A soft finger curls because water lengthens one face while the other keeps its length. This layer keeps that length, and it is the face that touches a live jellyfish.

- It is moulded into the inner face of a silicone ribbon, 150 mm long and 10 wide.
- On the same face, centred 9.5 mm from the root end, the ribbon has a plug of 5 mm that must stay all rubber.
- The water pulls along the finger with up to 4.1 N. Stretch must stay under 2%.
- It has to bend freely through 200° over the finger's length, with no hard edges.
- It works in sea water. Sixty a year.

What is needed is a layer that is stiff in tension and limp in bending. A thin web of spun nylon and polyurethane nanofibres does both, and silicone soaks into it in the mould.

The strip is 0.3 mm thick and as wide as the ribbon, 10 mm, so 3 mm² carries the pull. With an estimated modulus of 100 MPa, 4.1 N stretches it by 4.1 / (3 × 100) = 1.4%. That modulus has to be measured on the first web.

It starts 13 mm from the root, 1 mm clear of the plug, and runs to the ribbon's end, so it is 137 mm long. The laser cuts it flat, with the fibres along the finger.

The model, in build123d:

```python
"""Nanofibre sheet."""

from build123d import *

FINGER_L, FINGER_W = 152, 10
FIBRE_T, FIBRE_FROM = 0.3, 13
TIP_L = 2
RIBBON_L = FINGER_L - TIP_L
ALONG = (Align.MIN, Align.CENTER, Align.MIN)

with BuildPart() as sheet:
    with Locations((FIBRE_FROM, 0, 0)):
        Box(RIBBON_L - FIBRE_FROM, FINGER_W, FIBRE_T, align=ALONG)

result = sheet.part
```
